A hydraulic pump draws 16 L/min from a small welded steel tank, and we need the pipe between the oil and the pump's hose.

Take the point where the pipe's axis crosses the tank wall's outer face. The wall is 4 thick. Inside, the tank's floor lies 99 below the axis, a side wall stands 16 to one side, and the opposite wall is 196 away. At full lift the oil is still 100 deep.

The hose has a 22 bore and needs at least 20 of straight pipe outside. Dirt settles on the floor, so do not draw from the very bottom. Air must never get in. Mineral oil up to 70 °C, slight suction only, 120 tanks a year.

The pipe must dip well under the lowest oil and stay off the dirt. I bend it from one piece of 22 × 2 tube, so there is no joint inside the tank to leak air. S235 welds straight into the wall.

The 22 outside fits the hose, and 26 of straight pipe stands outside for it. The bore is 18: 16 L/min through 254 mm² flows at about 1 m/s, slow enough for suction.

Inside, the tube runs level for 20 from the wall's outer face, turns down on a 44 centreline radius, twice its diameter, and drops another 35. The mouth ends 79 below the axis. That is 20 above the floor and 80 under the lowest oil. The ring-shaped gap under the mouth is π × 18 × 20 = 1,130 mm², over four times the bore, so it does not throttle.

Beside the side wall the tube keeps 5 clear.

The part in FreeCAD (millimetres):

```python
"""Suction pipe. The origin is where its axis crosses the tank wall's outer face; z points out of the tank, y down."""

import FreeCAD as App
import Part
from FreeCAD import Vector

PIPE_D, PIPE_WALL, PIPE_OUT, PIPE_IN, PIPE_R, PIPE_DROP = 22, 2, 26, 20, 44, 35


def bent_rod(radius):
    """A solid rod along the pipe's axis."""
    straight = Part.makeCylinder(radius, PIPE_OUT + PIPE_IN, Vector(0, 0, -PIPE_IN))
    disc = Part.Face(Part.Wire(Part.makeCircle(radius, Vector(0, 0, -PIPE_IN))))
    bend = disc.revolve(Vector(0, PIPE_R, -PIPE_IN), Vector(1, 0, 0), 90)
    drop = Part.makeCylinder(radius, PIPE_DROP, Vector(0, PIPE_R, -PIPE_IN - PIPE_R), Vector(0, 1, 0))
    return straight.multiFuse([bend, drop]).removeSplitter()


result = bent_rod(PIPE_D / 2).cut(bent_rod(PIPE_D / 2 - PIPE_WALL))
Part.show(result)
```
